- One pin carries both levers of a plug's latch. 600,000 are needed a year.
- Datum: the middle of the plug, along the pin's axis.
- Latch lever: hub 5.4 mm wide in the middle, bore 1.55 mm.
- Housing: bores 1.55 mm, starting 2.85 mm from the middle on each side.
- Release yoke: 0.5 mm steel legs, outer faces at ±6.7 mm, eyes 1.6 mm. It tilts 9° and must stay free.
- Plugs sit side by side, so nothing may stand wider than 14.0 mm overall.
- The latch lever pulls across the pin with 90 N.
- Pushed in from one side when all other latch parts are in place; it must then stay for good.
- Indoors, 0 to 70 °C.

Only 0.3 mm is left outside each leg, too little for a clip or a nut. The pin therefore has a flat head, 2.2 mm across and 0.25 mm thick, and its tail is spun over to the same size after fitting. That makes 13.9 mm over all.

The shank is 1.5 mm stainless 304 and slips through every bore. The lever's hub loads it in double shear: 90 / (2 × 1.77) = 25 MPa. The housing supports it 0.15 mm from the hub, so it hardly bends.

Cold heading from wire forms the head in one blow without waste. The tail is spun to a gauge at the yoke's 13.4 mm width, since a tighter rivet would clamp the legs and stop the yoke returning.

The part in CadQuery (millimetres):

```python
"""Pivot pin. Headed, and slips through all its bores. Its other end is spun over to a gauge, so that the yoke stays free; with tail, that end is still straight.

z runs along the pin from the inner face of its head, so the middle of the plug lies at z = YOKE_W / 2 = 6.7."""

import cadquery as cq

PLAY = 0.1
FLANK_W = 12.2
PIVOT_D = 1.5
PIVOT_HEAD = 2.2
PIVOT_HEAD_T = 0.25
YOKE_T = 0.5
YOKE_W = FLANK_W + 2 * (PLAY + YOKE_T)
tail = 0

part = cq.Workplane("XY").circle(PIVOT_D / 2).extrude(YOKE_W + tail)
head = cq.Workplane("XY").circle(PIVOT_HEAD / 2).extrude(PIVOT_HEAD_T)

part = part.union(head.translate((0, 0, -PIVOT_HEAD_T)))
if not tail:
    part = part.union(head.translate((0, 0, YOKE_W)))

result = part
```
